Narrow conveyor belts carry stacks of trays, and each belt turns round a drum at either end.

Requirements:
- Sits on a ground steel shaft of 20 mm and turns with it at 150 rpm.
- Holds on the shaft against 18 N m, the geared motor's peak.
- Drives its belt by friction. Two belts share a stack of up to 650 N, which runs on rollers. On one conveyor a single driven drum moves both belts, the second through the shaft at the far end.
- Belt: 25 mm wide, 2 mm thick, 150 N in each run. Its top face must run 32 mm above the shaft's axis.
- The belt must stay in the middle by itself; there is no room for rims beside it.
- 34 mm is free between the side plates.
- Dry hall, every shift.
- Quantity: 480 a year.

The belt's height fixes the diameter: 32 less 2 mm of belt gives a 30 mm radius. I turn the drum from 6061-T6 bar, outside and bore together so that they run true.

It is 28 mm wide, 1.5 mm more than the belt on each side, and clears the side plates by 3 mm. The middle 14 mm is 60 mm across, and the flanks fall to 59.6 mm at the edges. That slight crown draws the belt back to the middle without rims.

A key would need a slot in both parts. Instead the bore is 19.95 mm and is pressed on. The 0.05 mm of interference gives about 95 MPa; over 27 mm of length, at a friction of 0.1, it holds about 160 N m against the 18 N m asked. Chamfers at both ends of the bore start it on the shaft.

The belt slips long before the press fit does. Its two runs share 300 N; at a friction of 0.2 over half a turn they can differ by about 90 N, which is 2.7 N m. Half the stack, 325 N on rollers at a friction of 0.1, takes about 33 N to keep moving. Where one drum moves both belts it pulls the whole stack, which takes 65 N. The 25 N left can start its 66 kg at no more than 0.38 m/s², so the motor must take at least 1.5 s to bring the belt to its 0.47 m/s, or the belt slips.

The part in build123d (millimetres):

```python
"""Belt drum. Crowned, so that the belt keeps to its middle."""

from build123d import *

DRUM_D = 60
DRUM_W = 28
SHAFT_D = 20
CROWN = 0.4


def turned(points, mode=Mode.ADD):
    """Revolves a half section of (diameter, z) about z."""
    with BuildSketch(Plane.XZ) as half:
        Polygon(*[(d / 2, z) for d, z in points], align=None)
    revolve(half.sketch, Axis.Z, mode=mode)


bore, h, edge = SHAFT_D - 0.05, DRUM_W / 2, DRUM_D - CROWN
half = [(bore, h - 0.5), (bore + 1, h), (edge - 1, h), (edge, h - 0.5), (DRUM_D, h / 2)]
with BuildPart() as part:
    turned(half + [(d, -z) for d, z in half[::-1]])

result = part.part
```
